The hand key for a small chuck needs its middle piece, the one between the cross bar and the chuck. Usual torque is 15 N m; a strong user may reach 40 N m.

At one end it enters a square socket in the chuck: 8 mm across the flats, 8 mm deep, with a conical mouth 13 mm wide. At the other end a round bar, 6.025 mm thick and 105 mm long, crosses it and must stay in for good.

A key left in the chuck is dangerous when the spindle starts, so a coil spring pushes it out as soon as the hand lets go. The spring is 12 mm outside, 10.4 mm inside and 22 mm long when free. One end has to stay on the shank without extra parts, the rest must move freely, and it should reach about 4 mm past the tip. Make 1,500 a year.

The square is the thinnest section that carries the full torque. At 7.85 mm, for 0.15 mm of play in the socket, 40 N m twists it at about 40,000 / (0.208 x 7.85³) = 400 MPa. Soft C45 would give way there, so the shank is hardened.

It is turned from bar in three diameters. The 12 mm head is 26 mm long, with a 6 mm cross hole 6.5 mm from its end. The hole is honed after hardening, so the bar presses in with 0.025 mm. Next comes a short seat of 10.7 mm, 0.3 mm larger than the spring's inside, which grips its end coil. From there on the shank is 10.2 mm, and the other coils run free.

The last 10 mm are milled square, with corners rounded by the 10.2 mm diameter and a 2 mm chamfer to find the socket. The whole shank is 44 mm long, so the spring stands 4 mm past the tip.

The part in FreeCAD (millimetres):

```python
"""Key shank. Its head is on z = 0, the square at the top."""

import FreeCAD as App
import Part
from FreeCAD import Vector

CHUCK_EDGE = 0.8
SQUARE = 8
SHANK_D, SHANK_L, STEP_D, STEP_L = 12, 26, 10.2, 8
SPRING_SEAT_D, SPRING_SEAT_L = 10.7, 1.6  # holds the closed end coil; the others run free
TIP_L, TIP_CHAMFER, TIP_PLAY = 10, 2, 0.15
BAR_D = 6
BAR_AT = 6.5


def rim(part, radius, z):
    """The circular edges of that radius at that height."""
    return [e for e in part.Edges if isinstance(e.Curve, Part.Circle) and abs(e.Curve.Radius - radius) < 1e-3 and abs(e.Curve.Center.z - z) < 1e-3]


length = SHANK_L + STEP_L + TIP_L
shank = Part.makeCylinder(SHANK_D / 2, SHANK_L)
shank = shank.multiFuse([
    Part.makeCylinder(SPRING_SEAT_D / 2, SHANK_L + SPRING_SEAT_L),
    Part.makeCylinder(STEP_D / 2, length),
]).removeSplitter()
shank = shank.makeChamfer(CHUCK_EDGE, rim(shank, SHANK_D / 2, 0))
shank = shank.makeChamfer(0.2, rim(shank, SPRING_SEAT_D / 2, SHANK_L + SPRING_SEAT_L))
shank = shank.makeChamfer(TIP_CHAMFER, rim(shank, STEP_D / 2, length))

side = SQUARE - TIP_PLAY
around_tip = Part.makeCylinder(SHANK_D, TIP_L, Vector(0, 0, length - TIP_L))
around_tip = around_tip.cut(Part.makeBox(side, side, TIP_L, Vector(-side / 2, -side / 2, length - TIP_L)))
shank = shank.cut(around_tip)

bar = Part.makeCylinder(BAR_D / 2, 2 * SHANK_D, Vector(-SHANK_D, 0, BAR_AT), Vector(1, 0, 0))
shank = shank.cut(bar)

result = shank
Part.show(result)
```
